A survey quadcopter's rotor arm folds up through 87° on this pin, several times a working day, in dust and wet. The maker needs 480 a year.

Along the pin, symmetrical about its middle:
- The body's fork has two cheeks, 19.2 mm apart inside and 30 mm across the outside, with 4.00 mm bores.
- Between them turn the arm's two tongues, each 3.75 mm thick and 10 mm apart, also with 4.00 mm bores. Thin washers fill the rest.

It must:
- carry 322 N across its axis at full lift;
- go in from one side, and come out with hand tools when an arm is replaced;
- stay in place under rotor vibration.

With 322 N shared by two tongues, each half bends the pin over the 5.4 mm from the middle of a tongue to the middle of a cheek. That is 161 N × 5.4 mm = 0.87 N m, or 143 MPa in a 3.96 mm pin. Strength is ample; wear and fit decide the rest. Stainless 420 resists the wet and hardens to 50 HRC, and grinding after hardening gives the 0.04 mm clearance.

The pin is turned in one piece with a 7 mm head, 1.5 mm thick, that stops it on one side. On the other, a 3.2 mm groove takes a standard E-clip, which pliers remove. The groove starts 30.1 mm from the head, just outside the 30 mm fork, so it weakens no part that bends. A short bevelled tip helps the pin through the washers.

The model, in OpenSCAD:

```openscad
// Hinge pin.

$fn = 96;

pin_d = 4;
pin_play = 0.04;
pin_head = [7, 1.5];
clip_groove = 3.2;
fork_w = 30;

r = (pin_d - pin_play) / 2;
groove = fork_w + 0.1;
head = pin_head[0] / 2;

// Radius and height; the head's underside is at 0.
module hinge_pin_profile() {
    polygon([
        [0, -pin_head[1]],
        [head - 0.3, -pin_head[1]],
        [head, 0.3 - pin_head[1]],
        [head, 0],
        [r, 0],
        [r, groove],
        [clip_groove / 2, groove],
        [clip_groove / 2, groove + 0.7],
        [r, groove + 0.7],
        [r, groove + 1.7],
        [r - 0.3, groove + 2],
        [0, groove + 2]
    ]);
}

rotate_extrude() hinge_pin_profile();
```
